Behind each wheel of a mobile robot, a plate steadies the drive motor. It is bolted to the suspension arm, parallel to it, and something must hold the two apart at the two lower screws.

- Faces of the two plates: 23.5 mm apart.
- An M4 screw runs through each spacer and clamps it with about 3 kN.
- The screw's axis is 30 mm from the motor's axis; the motor is 42 mm in diameter.
- Indoor use, with vibration from the floor.
- 480 a year.

This is a plain tube in compression, turned from 6061 bar and tumbled to take off the burrs. The length is the given 23.5 mm, and the bore is 4.5 mm so that the M4 screw drops through.

Only the outside diameter is left to choose. At 8 mm the ring has 34 mm² of section, so 3 kN of clamping gives 87 MPa, well inside what 6061-T6 stands. At 6 mm it would have 12 mm² and see over 240 MPa, close to yield. The 8 mm tube still stands 5 mm clear of the motor.

The model, in FreeCAD:

```python
"""Cradle spacer."""

import FreeCAD as App
import Part
from FreeCAD import Vector

CLEAR = {2: 2.4, 2.5: 2.9, 3: 3.4, 4: 4.5, 5: 5.5}  # clearance holes
ARM_X = 98.5
CRADLE_X = 71
CRADLE_T = 4
CRADLE_SPACER_D = 8
SEAT_L = ARM_X - CRADLE_X - CRADLE_T
outer = CRADLE_SPACER_D
bore = CLEAR[4]
length = SEAT_L

part = Part.makeCylinder(outer / 2, length)
part = part.cut(Part.makeCylinder(bore / 2, length + 2, Vector(0, 0, -1)))

result = part
Part.show(result)
```
